A small air cylinder keeps its tool from turning with two steel rods that slide in its housing. This part guides one rod. Depths are from the housing's front face.

- Housing recess: 9.0 mm diameter to 5.7 mm deep, then 7.0 mm to 16.2 mm deep, then a 5.8 mm hole right through the housing for the rod, all on one axis. One side of the recess can be open to a neighbouring hole.
- Rod: 4.95 mm diameter, 40 mm stroke, greased. At full stroke its lower end is 17.5 mm deep.
- Side force on the rod: up to 13 N, acting up to 52.5 mm above the front face.
- Play on the rod: about 0.05 mm.
- Nothing may stand above the front face.
- The two guides must end up parallel and at the rods' pitch.
- Dusty halls, -10 to +60 °C.
- 4,000 a year.

A recess that is open on one side cannot hold a press fit, so the bush is made to be bonded. Its 8.94 mm collar and 6.94 mm shank each leave 0.06 mm for retaining compound. That play also lets both bushes line up on a gauge while they cure.

I turn it from C360 brass, which runs well on greased steel. Shank, collar and reamed 5 mm bore come from one clamping, so they share an axis.

The collar is 5.4 mm high and stays 0.3 mm under the face. With the 10 mm shank the bush is 15.4 mm long, and its bore guides over the 14.9 mm between its chamfers. At full stroke the rod still reaches 1.8 mm past the bush's end. The side force then presses on the mouth with 13 x (53.1 + 14.9) / 14.9 = 59 N. A 0.3 mm chamfer there leads the rod in.

The part in CadQuery (millimetres):

```python
"""Guide bush: z = 0 is the collar's underside, 5.7 mm under the housing's front face, and +z points out of the housing."""

import cadquery as cq

EDGE = 0.2  # broken edge at the bore's lower end
LEAD = 0.3  # lead-in of bores and spigots
BOND_PLAY = 0.06  # retaining compound fills it, between the bushes and their bare seats
COUNTERBORE_D = 9
GUIDE = 5
BUSH_COLLAR_D = COUNTERBORE_D - BOND_PLAY
BUSH_COLLAR_H = 5.4
BUSH_CHAMFER = 0.5
BUSH_SEAT_D = 7
BUSH_SHANK_D = BUSH_SEAT_D - BOND_PLAY
BUSH_SHANK_L = 10

collar = (
    cq.Workplane("XY")
    .circle(BUSH_COLLAR_D / 2)
    .extrude(BUSH_COLLAR_H)
    .faces(">Z").edges().chamfer(BUSH_CHAMFER)
    .faces("<Z").edges().chamfer(LEAD)
)
shank = (
    cq.Workplane("XY")
    .circle(BUSH_SHANK_D / 2)
    .extrude(-BUSH_SHANK_L)
    .faces("<Z").edges().chamfer(LEAD)
)
bush = (
    collar.union(shank)
    .cut(cq.Workplane("XY", origin=(0, 0, -BUSH_SHANK_L)).circle(GUIDE / 2).extrude(BUSH_SHANK_L + BUSH_COLLAR_H))
)
bush = bush.faces(">Z").edges(cq.selectors.RadiusNthSelector(0)).chamfer(LEAD)
bush = bush.faces("<Z").edges(cq.selectors.RadiusNthSelector(0)).chamfer(EDGE)

result = bush
```
